This is the outer shell and main structure of a prosthetic forearm, 100 a year. From the elbow axis x runs to the wrist, y to the outer side, z up.

Two hinge arms enter it, with outer faces at y ±37.3 mm as far as x 44. From there to x 69 the outer arm's face is at y 34.8 and the inner arm's at y −36.3. Inside the shell both lie at z −12 to 6. Caps cover them round the elbow axis, 14 mm in radius and as far as x 18. Each arm takes an M3 screw from below at x 42, y ±30. Between shell and arm, each screw also clamps a 3 mm wing of the battery carrier. The outer arm reaches on to x 136 as a tongue, y 27.5 to 30.7 and, over its last 14 mm, z −2 to 6.

The wrist unit is 47.8 mm across and 34 mm long. It sits flush with the shell's end and is held by two radial M3 screws, 85° apart and 27 mm from it. The fitter cuts the end anywhere from x 300 to 245.

A 70 mm upper arm must fold in to 145° of bend. Battery and electronics need access from below. A thumb must reach a 21 mm adjusting wheel at x 151, z −5, on the inner side. A scale label, 150 × 19 mm and 0.5 mm thick, lies along the top from x 148. The wrist may see 230 N, and a sleeve goes over it all at under 90 mm wide.

A tapering skin with ledges, sockets and openings would need a costly mould, so it is sintered in PA12 and dyed. The wall is mostly 2.4 mm, and the shell is 78 mm wide at most. Beside the arms, as far as x 44, the wall thins to about 0.8 mm, with the arm close behind it, and round the wrist bore to 1.7 mm.

The wrist bore is 48 mm and runs back to x 210. A cut at 245 therefore still leaves the 34 mm seat, and the fitter only drills two new holes. At the back of that bore, 230 N × 90 mm = 21 N m gives about 4 MPa. The stress is higher at the openings nearer the elbow, and has to be tested there.

Ledges take the two M3 screws. The long tongue lies in a socket where the shell's top is closed, though it is still open underneath: 230 × 258 / 87 = 680 N, or 15 MPa even if only its last 14 mm bear.

A 72 mm cylinder cut from the top makes room for the folded upper arm. Its inner edge ends in a land of about 1 mm, since feather edges don't sinter. Underneath, an opening for a separate cover reaches x 150, and the wall along its outer side is thicker. A 21 × 24 mm window gives the thumb its way in. In the plain skin, the groove that lets the wheel pass while the shell slides on would leave under 0.7 mm of wall at the window's edge toward the elbow, with nothing behind it. So the skin swells there round the groove and keeps 1.7 mm of wall. The swelling stands about 1 mm proud at the window and runs out into the skin near x 128.

The model, in FreeCAD:

```python
"""Forearm shell."""

import math
import FreeCAD as App
import Part
from FreeCAD import Vector

X = Vector(1, 0, 0)
Z = Vector(0, 0, 1)
ELBOW_RANGE = (15, 145)
SHELL_END, SHELL_WALL = 300, 2.4
SHELL_SHORTEST = 245  # the fitter may cut the end back to this x, and drills the two wrist screw holes anew
FOREARM_ROWS = [(0, -37.5, 37.5, -38, 30, 2.2, -3), (20, -39, 39, -42, 30, 2.4, -3), (60, -39, 39, -45.5, 30, 2.4, -3), (102, -37, 37, -44, 28.5, 2.3, -3), (126, -35, 35, -41.5, 25.5, 2.2, -3),
                (150, -33, 33, -37, 25.5, 2.1, -3), (185, -29, 29, -30, 25.5, 2, -1), (220, -27, 27, -28, 25.5, 2, 0), (260, -26, 26, -26, 26, 2, 0), (SHELL_END, -26, 26, -26, 26, 2, 0)]
RIM_LINE = [(18, 8), (45, 13), (72, 19), (96, 26), (110, 33)]  # edge of the top cut-out, from the side
SEAM_LINE = [(-10, -16), (20, -20), (60, -26), (105, -30), (138, -33), (156, -40)]  # edge of the belly cover
NOSE_X, NOSE_APEX, NOSE_EDGE = 110, (105, 0, 12), [(105, 29.6, -30), (117, 27.7, -30.5), (129, 24.7, -31.4), (140, 19.3, -33.5), (147.5, 10.8, -35.9), (150, 0, -37)]
RIM_LAND = [(60, 30.5), (68, 29.9), (80, 26.2), (91, 19.3), (97, 11.8), (101, 0)]  # from above: the cut-out's inner edge is trimmed to a land of 1 mm
CLEAR = {2: 2.4, 2.5: 2.9, 3: 3.4}
ARM_Y1 = 37.3
ARM_Z0 = -12
ARM_Z1 = 6
ARM_STEP = 44
RAIL_X0 = 37
RAIL_X1 = 69
SHELL_SCREW_X = 42
SHELL_SCREW_Z = -19
RAIL_SCREW_Y = 30
WING_Z = -15
LEDGE_Z = -21
STEP_Y = {1: 34.8, -1: 36.3}  # outer faces of the outer (1) and the inner (-1) hinge arm beyond ARM_STEP
TANG_X1 = 136
TANG_Y0 = 27.5
TANG_Y1 = 30.7
TANG_Z = -2
TANG_SEAT = 14
CHEEK_R = 14
CHEEK_X = 18
SCOOP_R, SCOOP_ANGLE = 36, 180 - ELBOW_RANGE[1]
ANCHOR = Vector(166, -22.2, -5)
WHEEL_AT = 9.5
WHEEL_R = 10.5
WHEEL_W = 10
WINDOW = (21, 24)
LABEL_X0 = 148
LABEL_X1 = 298
LABEL_W = 19
LABEL_R = 28
LABEL_TOP = 25.7
WRIST_RING_R, WRIST_RING_LENGTH, RING_SCREWS, RING_SCREW_R = 23.9, 34, (-40, -125), 25.8
ROTATOR_SCREW_Z = -27


def polar(r, angle):
    return r * math.cos(math.radians(angle)), r * math.sin(math.radians(angle))


def outline(points):
    return Part.Face(Part.makePolygon([*points, points[0]]))


def spline_outline(points, corners=()):
    """A closed wire: a spline through the points, and straight lines back over the corners."""
    curve = Part.BSplineCurve()
    curve.interpolate(points)
    back = Part.makePolygon([points[-1], *corners, points[0]])
    return Part.Wire([curve.toShape(), *back.Edges])


def block(x0, x1, y0, y1, z0, z1):
    return Part.makeBox(abs(x1 - x0), abs(y1 - y0), abs(z1 - z0), Vector(min(x0, x1), min(y0, y1), min(z0, z1)))


def boss(at, along, d, length):
    return Part.makeCylinder(d / 2, length, at, along)


def countersunk(at, along, d, depth):
    """Clearance hole and seat for an ISO 10642 head that lies level with at."""
    return [boss(at, along, CLEAR[d], depth),
            Part.makeCone(1.12 * d, d / 2, 0.62 * d, at, along),
            boss(at, -along, 2.24 * d, 2)]


def section(x, y0, y1, z0, z1, n, mid):
    """A closed curve across x: n = 2 is an ellipse, 4 nearly square."""
    points = []
    for k in range(24):
        c, s = polar(1, 15 * k + 195)
        r = (abs(c) ** n + abs(s) ** n) ** (-1 / n)
        z = mid + r * s * (z1 - mid if s > 0 else mid - z0)
        points.append(Vector(x, (y0 + y1) / 2 + r * c * (y1 - y0) / 2, z))
    curve = Part.BSplineCurve()
    curve.interpolate(Points=points, PeriodicFlag=True, Parameters=[float(k) for k in range(25)])
    return Part.Wire([curve.toShape()])


def even(rows, count):
    """More rows, closer toward the ends, on curves that pass through the given ones and never overshoot them."""
    steps = [math.hypot(b[0] - a[0], max(abs(v - u) for u, v in zip(a[1:5], b[1:5]))) for a, b in zip(rows, rows[1:])]
    rates = [[(v - u) / h for u, v in zip(a, b)] for a, b, h in zip(rows, rows[1:], steps)]
    slopes = [rates[0], *([2 * p * q / (p + q) if p * q > 0 else 0 for p, q in zip(a, b)] for a, b in zip(rates, rates[1:])), rates[-1]]
    out = []
    for i in range(count):
        s, k = sum(steps) * math.sin(math.pi / 2 * i / (count - 1)) ** 2, 0
        while k < len(steps) - 1 and s > steps[k]:
            s, k = s - steps[k], k + 1
        t, h = s / steps[k], steps[k]
        out.append([(1 + 2 * t) * (1 - t) ** 2 * a + t * (1 - t) ** 2 * h * p + t * t * (3 - 2 * t) * b + t * t * (t - 1) * h * q for a, b, p, q in zip(rows[k], rows[k + 1], slopes[k], slopes[k + 1])])
    return out


def skin(rows, wall=0.0, past=(0, 0), steep=1.6):
    """A smooth solid through the rows, wall inside them; past moves its two ends outward."""
    near = list(zip([rows[0], *rows], [*rows[1:], rows[-1]]))
    rows = [[r[0], *(r[i] + wall * min(math.hypot(1, (b[i] - a[i]) / (b[0] - a[0])), steep) * (1 if i % 2 else -1) for i in range(1, 5)), *r[5:]] for r, (a, b) in zip(rows, near)]
    rows[0][0] -= past[0]
    rows[-1][0] += past[1]
    return Part.makeLoft([section(*r) for r in even(rows, 2 * len(rows))], True, False, False, 8)


def forearm_body(wall=0.0):
    return skin(FOREARM_ROWS, wall, (1, 1) if wall else (0, 0))


def under_seam(lift):
    seam = [Vector(x, 50, z + lift) for x, z in SEAM_LINE]
    return Part.Face(spline_outline(seam, [Vector(SEAM_LINE[-1][0], 50, -60), Vector(SEAM_LINE[0][0], 50, -60)]))


def arch(half, z):
    """An outline with a round end on the x axis, from the points of its one side."""
    return spline_outline([Vector(x, y, z) for x, y in [*half, *[(x, -y) for x, y in half[-2::-1]]]])


def belly_room(gap):
    """What lies below the belly cover's seam, that much larger: along the sides, and at the nose."""
    sides = under_seam(gap).extrude(Vector(0, -100, 0))
    sides = sides.cut(block(NOSE_X - gap, 200, -60, 60, -70, 0))
    apex = Vector(*NOSE_APEX)
    rims = []
    for z in (-48, -24):
        points = [apex + (Vector(*p) - apex) * ((z - apex.z) / (p[2] - apex.z)) for p in NOSE_EDGE]
        rims.append(arch([(p.x, p.y) for p in points], z + 1.5 * gap))
    nose = Part.makeLoft(rims, True, True)
    nose = nose.common(block(NOSE_X - gap, 200, -60, 60, -70, 0))
    return sides, nose


def label_seat(r0, r1, spare):
    half = math.degrees((LABEL_W / 2 + spare) / LABEL_R)

    def point(r, angle):
        y, z = polar(r, angle)
        return Vector(LABEL_X0 - spare, y, LABEL_TOP - LABEL_R + z)

    a, b, c = (point(r1, angle) for angle in (90 - half, 90, 90 + half))
    d, e, f = (point(r0, angle) for angle in (90 + half, 90, 90 - half))
    arc = Part.Wire([Part.Arc(a, b, c).toShape(), Part.LineSegment(c, d).toShape(),
                     Part.Arc(d, e, f).toShape(), Part.LineSegment(f, a).toShape()])
    return Part.Face(arc).extrude(X * (LABEL_X1 - LABEL_X0 + 2 * spare))


inside = forearm_body(SHELL_WALL)
# the outer side's wall is thicker along the seam
bead = outline([Vector(x, y, -21.5) for x, y in [(RAIL_X1 - 2, 19.9), (129, 19.9), (134, 10), (164, 10), (164, 45), (RAIL_X1 - 2, 45)]])
bead = bead.extrude(Z * -25).cut(forearm_body(SHELL_WALL + 3.6))
inside = inside.cut(bead)
inside = inside.cut(block(ARM_STEP, TANG_X1 + 20, TANG_Y1 + 0.3, 45, -30, 25))
for side in (1, -1):  # ledges and pads that take the hinge arms
    inside = inside.cut(block(RAIL_X0, RAIL_X1, side * 28, side * 45, LEDGE_Z, WING_Z))
    inside = inside.cut(block(RAIL_X0, SHELL_SCREW_X + 8, side * 26, side * 45, LEDGE_Z, WING_Z))
    inside = inside.cut(block(ARM_STEP + 8, RAIL_X1, side * 31.5, side * 45, ARM_Z1, ARM_Z1 + 5))
# socket for the tang
socket = outline([Vector(x, 45, z) for x, z in [(RAIL_X1, ARM_Z1 + 1), (TANG_X1 - TANG_SEAT - 2, ARM_Z1 + 1), (TANG_X1 - TANG_SEAT, TANG_Z - 4), (TANG_X1 + 6, TANG_Z - 4), (TANG_X1 + 30, 25), (RAIL_X1, 25)]])
inside = inside.cut(socket.extrude(Vector(0, TANG_Y0 - 45.5, 0)))
inside = inside.cut(block(SHELL_SHORTEST - WRIST_RING_LENGTH, SHELL_END + 5, -40, 40, -40, 40))
inside = inside.removeSplitter()

shell = forearm_body()
wheel = ANCHOR - X * WHEEL_AT
shell = shell.fuse(boss(wheel, -X, 2 * WHEEL_R + 0.8 + 2 * 1.7, 40)).removeSplitter()  # the skin swells to keep 1.7 mm outside the handwheel's groove
shell = shell.cut(inside)
rim = spline_outline([Vector(x, 50, z) for x, z in RIM_LINE],
                     [Vector(x, 50, z) for x, z in [(RIM_LINE[-1][0], 50), (-20, 50), (-20, ARM_Z0 - 1.6), (CHEEK_X, ARM_Z0 - 1.6)]])
shell = shell.cut(Part.Face(rim).extrude(Vector(0, -100, 0)))
shell = shell.cut(boss(Vector(0, 50, 0), Vector(0, -1, 0), 2 * (CHEEK_R + 0.4), 100))
sides, nose = belly_room(0.2)
shell = shell.cut(sides)
shell = shell.cut(nose.cut(forearm_body(SHELL_WALL + 0.5)))  # the thicker wall laps behind the cover
# the upper arm's room at full bend
scoop_x, scoop_z = polar(1, SCOOP_ANGLE)
shell = shell.cut(boss(Vector(0, 0, 0), Vector(scoop_x, 0, scoop_z), 2 * SCOOP_R, 130))
shell = shell.cut(Part.Face(arch(RIM_LAND, ARM_Z1 + 6)).extrude(Z * 20))
shell = shell.cut(block(-5, ARM_STEP + 0.5, -ARM_Y1 - 0.1, ARM_Y1 + 0.1, ARM_Z0 - 0.3, ARM_Z1 + 0.3))
shell = shell.cut(block(-5, RAIL_X1 + 0.5, -STEP_Y[-1] - 0.3, STEP_Y[1] + 0.3, ARM_Z0 - 0.3, ARM_Z1 + 0.3))
shell = shell.cut(block(-5, RAIL_X1 + 7, 20, 34.5, WING_Z, ARM_Z1 + 0.3))
shell = shell.cut(block(RAIL_X1, TANG_X1 + 1, 20, TANG_Y1 + 0.3, TANG_Z - 0.3, ARM_Z1))
shell = shell.cut(block(-5, RAIL_X0, -34.4, 34.4, WING_Z - 0.2, ARM_Z0))
for side in (1, -1):
    shell = shell.cut(boss(Vector(SHELL_SCREW_X, side * RAIL_SCREW_Y, LEDGE_Z), Z, CLEAR[3], 7))
    shell = shell.cut(boss(Vector(SHELL_SCREW_X, side * RAIL_SCREW_Y, SHELL_SCREW_Z), -Z, 6.2, 8))
shell = shell.removeSplitter()
shell = shell.fuse(label_seat(LABEL_R - 1.2, LABEL_R, 0.3)).removeSplitter()
shell = shell.cut(label_seat(LABEL_R, LABEL_R + 3, 0.3))
# a thumb reaches the handwheel here
window = Part.makeBox(WINDOW[0], 30, WINDOW[1], Vector(wheel.x - WHEEL_W / 2 - WINDOW[0] / 2, ANCHOR.y - 30, ANCHOR.z - WINDOW[1] / 2))
window = window.makeFillet(5, [e for e in window.Edges if e.BoundBox.YLength > 29])
shell = shell.cut(window)
shell = shell.cut(boss(wheel, -X, 2 * WHEEL_R + 0.8, 40))  # the handwheel passes as the shell slides on
shell = shell.cut(boss(X * SHELL_END, -X, 2 * WRIST_RING_R + 0.2, SHELL_END - SHELL_SHORTEST + WRIST_RING_LENGTH + 1))  # the wrist's seat, at any length
for angle in RING_SCREWS:
    c, s = polar(1, angle)
    out = Vector(0, s, -c)
    for tool in countersunk(X * (SHELL_END + ROTATOR_SCREW_Z) + out * RING_SCREW_R, -out, 3, 4):
        shell = shell.cut(tool)

result = shell.removeSplitter()
Part.show(result)
```
